Lashes are curled by pressing a steel edge into a soft strip; please design the strip.

It sits in a steel channel 2.8 mm wide and 1.5 mm deep inside, with 0.5 mm corner radii at the floor. Seen along the walls, the channel's middle line runs between two post centres 33 mm apart, as a V 10 mm deep rounded to 21 mm radius. The walls lean 19° from square to the floor, toward the V's point as they rise.

Sleeves of 1.85 mm outside radius come down round the posts, and the strip must not touch them. The edge is 0.6 mm thick. A hard stop halts it 1.2 mm above the channel's rim, and it should be well into the strip by then.

The squeeze reaches 63 N over the whole length. Users wipe the strip with alcohol, sometimes warm it to 120 °C, and replace it by hand every few months. The first fit alone takes 500,000 a year.

Heat, alcohol and contact beside the eye point to silicone, at about 60 Shore A.

The strip is 3.5 mm high, so it stands 2 mm above the rim. At the hard stop the edge is 0.8 mm deep in it, with 1.2 mm of silicone still between edge and rim level.

It is 3.0 mm wide in the 2.8 mm channel. A bead 0.6 mm high along each side adds 0.1 mm more, low enough to sit inside the walls. Squeeze and beads hold the strip without glue, and a fingernail can lift it out.

The ends stop 2.2 mm from the post centres, which clears the sleeves by 0.35 mm. The top edges and end corners are rounded to 1 mm, and the bottom edges to 0.5 mm to suit the floor.

It is moulded from liquid silicone. The parting line and gate lie on the bead, where the channel hides them and the lashes never touch them.

The model, in CadQuery:

```python
"""Pad.

The origin is the curler's pivot, with z up: the channel's floor is at z = 27.9 and its rim at 29.4.
The V points to -y. The head's axes have their z along the posts and the channel's walls.
"""

import math

import cadquery as cq

FORK_Y = -2.7
FORK_Z = 20.3
POST_X, POST_LEN, POST_LEAN = 16.5, 22, 19
CARRIER_W = 4.2
CARRIER_Z = 27.2
JAW_DEPTH, JAW_R = 10, 21  # the channel's middle line: a V from post to post, rounded to follow the lash edge
CARRIER_T, FLOOR_R = 0.7, 0.5
PAD_TOP, PAD_R = 31.4, 1
PAD_END = 2.2  # from each post's middle, so that the pad passes the sleeves
PAD_SQUEEZE = 0.2
BEAD, BEAD_H, BEAD_Z, BEAD_END = 0.1, 0.6, 28.8, 4  # a bead along each side grips the channel's wall
LEAN = math.radians(POST_LEAN)
UP = cq.Vector(0, -math.sin(LEAN), math.cos(LEAN))
HEAD = cq.Plane(origin=(0, FORK_Y, FORK_Z), xDir=(1, 0, 0), normal=UP)
CHANNEL_W, FLOOR_Z = CARRIER_W - 2 * CARRIER_T, CARRIER_Z + CARRIER_T


def jaw_outline(end, width, round_ends=False):
    """A band along the jaw's middle line, in the head's axes, that stops short of the posts."""
    leg = math.hypot(POST_X, JAW_DEPTH)
    c, s = POST_X / leg, JAW_DEPTH / leg
    r = width / 2
    centre_y = JAW_R / c - JAW_DEPTH
    outer, inner = JAW_R + r, JAW_R - r
    x, y = POST_X - end * c, -end * s

    sketch = (
        cq.Workplane(HEAD)
        .moveTo(-outer * s, centre_y - outer * c)
        .threePointArc((0, centre_y - outer), (outer * s, centre_y - outer * c))
        .lineTo(x + r * s, y - r * c)
    )
    if round_ends:
        sketch = sketch.threePointArc((x + r * c, y + r * s), (x - r * s, y + r * c))
    else:
        sketch = sketch.lineTo(x - r * s, y + r * c)
    sketch = (
        sketch.lineTo(inner * s, centre_y - inner * c)
        .threePointArc((0, centre_y - inner), (-inner * s, centre_y - inner * c))
        .lineTo(-x + r * s, y + r * c)
    )
    if round_ends:
        sketch = sketch.threePointArc((-x - r * c, y + r * s), (-x - r * s, y - r * c))
    else:
        sketch = sketch.lineTo(-x - r * s, y - r * c)
    return sketch.close()


def along_posts(outline, bottom, top):
    """An outline in the head's axes, carried along the posts between two heights."""
    slab = cq.Workplane("XY").workplane(offset=bottom).rect(6 * POST_X, 6 * POST_X).extrude(top - bottom)
    return outline.extrude(2 * POST_LEN).intersect(slab)


outline = jaw_outline(PAD_END, CHANNEL_W + PAD_SQUEEZE)
bead = jaw_outline(BEAD_END, CHANNEL_W + PAD_SQUEEZE + 2 * BEAD, round_ends=True)

pad = along_posts(outline, FLOOR_Z, PAD_TOP)
corners = pad.edges(cq.selectors.ParallelDirSelector(UP)).sort(lambda edge: abs(edge.Center().x))[-4:]
pad = pad.edges(">Z").add(corners).fillet(PAD_R)
pad = pad.edges("<Z").fillet(FLOOR_R)
pad = pad.union(along_posts(bead, BEAD_Z - BEAD_H / 2, BEAD_Z + BEAD_H / 2))

result = pad
```
